This is the first gear of a servo's reduction, on the motor's own shaft. Heights count from the motor's front face.

- Shaft: plain steel, 1.5 mm across, no flat, ending at z = 3.5. Its rear end can be supported.
- Mate: a steel wheel of 51 teeth, module 0.3, 20 degrees, profile shift -0.5, on an axis 9.0 away. Its 1.0 face lies at z = 2.2 and may float up by 0.2.
- Backlash about 0.03 at the mesh.
- A bore 3.9 across surrounds it up to z = 4.0.
- 19.7 mN m at stall, 16,000 rpm unloaded, both directions.
- Greased; 20,000 a year, fitted by hand press.

A centre distance of 9.0 with 51 teeth leaves nine teeth. The tooth force is only 0.0197 / 0.00135 = 15 N, so free-cutting brass C360 will do. It is turned, bored and hobbed.

Nine teeth would be undercut without a profile shift of about 0.47; I use +0.5, which also matches the wheel's -0.5 and keeps the distance plain. The addendum is cut to 0.85 module, because a full one would bring the tips almost to a point. That makes the pinion 3.51 across, clear of the 3.9 bore.

It is 1.6 long, from z = 1.9 to the shaft's end, and covers the wheel's face over its whole float. With no flat to drive on, the press fit carries all the torque: the bore is 1.48, held to JS8. The wall left under the tooth roots is 0.38.

The model, in FreeCAD:

```python
"""Motor pinion. Its lower end is at z = 0 here, which is 1.9 above the motor's front face."""

import math
import FreeCAD as App
import Part
from FreeCAD import Vector


class Gear:
    def __init__(self, module, teeth, shift, addendum):
        self.module = module
        self.teeth = teeth
        self.shift = shift
        self.addendum = addendum


PRESSURE_ANGLE = 20
MOTOR_PINION = Gear(0.3, 9, 0.5, 0.85)
BACKLASH = 0.05  # modules off each tooth
ROOT_ROUND = 0.45  # modules of each gap's depth that are rounded
PRESS = 0.02  # interference of the pinion on the motor's shaft
BREAK = 0.1  # chamfer on small turned edges


def tip_d(gear):
    return gear.module * (gear.teeth + 2 * gear.addendum + 2 * gear.shift)


def root_d(gear):
    return gear.module * (gear.teeth - 2.5 + 2 * gear.shift)


MOTOR_PINION_L = 1.6
MOTOR_SHAFT = 1.5
UP = Vector(0, 0, 1)


def polar(radius, degrees):
    return Vector(radius * math.cos(math.radians(degrees)), radius * math.sin(math.radians(degrees)), 0)


def tooth_gaps(gear):
    """The gaps between involute teeth, from the root to just past the tips. The first tooth lies on +x."""
    alpha, half_pitch = math.radians(PRESSURE_ANGLE), 180 / gear.teeth
    pitch_r = gear.module * gear.teeth / 2
    base_r = pitch_r * math.cos(alpha)
    tip_r, root_r = tip_d(gear) / 2 + 0.05 * gear.module, root_d(gear) / 2
    thickness = gear.module * (math.pi / 2 + 2 * gear.shift * math.tan(alpha) - BACKLASH)
    flank_r = root_r + ROOT_ROUND * gear.module
    foot, top = (math.sqrt(max((r / base_r) ** 2 - 1, 0)) for r in (flank_r, tip_r))
    flank = [  # radius, and angle from the gap's middle
        (base_r * math.hypot(1, roll), half_pitch - math.degrees(thickness / (2 * pitch_r) + math.tan(alpha) - alpha - roll + math.atan(roll)))
        for roll in (foot + (top - foot) * math.sqrt(k / 4) for k in range(5))
    ]
    arcs = []
    for side in (-1, 1):
        points = [polar(r, side * angle) for r, angle in flank]
        arcs += [Part.Arc(*points[:3]), Part.Arc(*points[2:])]
    arcs.append(Part.Arc(*[polar(tip_r, side * flank[-1][1]) for side in (-1, 0, 1)]))
    arcs.append(Part.Arc(polar(flank[0][0], -flank[0][1]), Vector(root_r, 0, 0), polar(*flank[0])))
    edges = Part.sortEdges([arc.toShape() for arc in arcs])[0]
    gap = Part.Face(Part.Wire(edges))
    return [gap.rotated(Vector(0, 0, 0), UP, half_pitch * (2 * k + 1)) for k in range(gear.teeth)]


part = Part.makeCylinder(tip_d(MOTOR_PINION) / 2, MOTOR_PINION_L)
part = part.makeChamfer(BREAK, [e for e in part.Edges if isinstance(e.Curve, Part.Circle)])
# Turn the blank so that its seam falls in a gap, not on a tooth
part = part.rotated(Vector(0, 0, 0), UP, 180 / MOTOR_PINION.teeth)
part = part.cut([gap.extrude(UP * MOTOR_PINION_L) for gap in tooth_gaps(MOTOR_PINION)])
part = part.cut(Part.makeCylinder((MOTOR_SHAFT - PRESS) / 2, MOTOR_PINION_L))

result = part
Part.show(result)
```
